The trigger of a hand-held paint gun swings about 11 degrees on this part, thousands of times, in paint mist and thinner. From the gun's middle plane, the aluminium body has a 4.5 mm reamed bore that reaches 10 mm to each side, and the trigger's two sheet arms stand from 10.3 to 11.8 mm on each side, with 4.7 mm holes. An 80 N tug on the trigger, 50 mm below this axis and stopped 15 mm below it, puts 187 N on the part; it must come out for service with simple tools, and we need 60,000 a year.

Each arm brings half of the 187 N, about 93 N, and it acts 1.05 mm outside the body's bore. On a 4.4 mm pin that bends with 93 x 1.05/8.4 = 12 MPa, so strength decides nothing and a soft cold-heading steel, C10C, will do. At this volume the head is upset from wire rather than turned from thick bar; the shank and groove are then turned, and nickel keeps off rust.

The 4.4 mm shank runs with 0.1 mm of play in the body and 0.3 mm in the arms. A 7 mm head, 1.5 mm thick, holds one side. On the other, a 3.2 mm groove, 0.65 mm wide, takes a standard E-clip that comes off with a screwdriver. Between head and groove are 24.1 mm, against 23.6 mm over the arms, so the trigger can't bind. A 0.3 mm chamfer leads the pin in.

The part in CadQuery (millimetres):

```python
"""Pivot pin, from its tip at z = 0 up to its head; the gun's middle plane is at z = 14.7."""

import cadquery as cq

ARM_HALF = 11.8
END_PLAY = 0.25
PIN_D = 4.4
CLIP_GROOVE_D, CLIP_GROOVE_LENGTH = 3.2, 0.65  # DIN 6799 3.2
TIP_LENGTH, TIP_EDGE = 2, 0.3
SHANK_LENGTH = 2 * (ARM_HALF + END_PLAY)
HEAD_D, HEAD_LENGTH, HEAD_EDGE = 7, 1.5, 0.4

groove_z = TIP_LENGTH
shank_z = groove_z + CLIP_GROOVE_LENGTH
head_z = shank_z + SHANK_LENGTH

tip = cq.Workplane("XY").circle(PIN_D / 2).extrude(TIP_LENGTH).edges("%CIRCLE").chamfer(TIP_EDGE)
groove = cq.Workplane("XY", origin=(0, 0, groove_z)).circle(CLIP_GROOVE_D / 2).extrude(CLIP_GROOVE_LENGTH)
shank = cq.Workplane("XY", origin=(0, 0, shank_z)).circle(PIN_D / 2).extrude(SHANK_LENGTH)
head = (
    cq.Workplane("XY", origin=(0, 0, head_z))
    .circle(HEAD_D / 2)
    .extrude(HEAD_LENGTH)
    .edges("%CIRCLE")
    .chamfer(HEAD_EDGE)
)

result = tip.union(groove).union(shank).union(head)
```
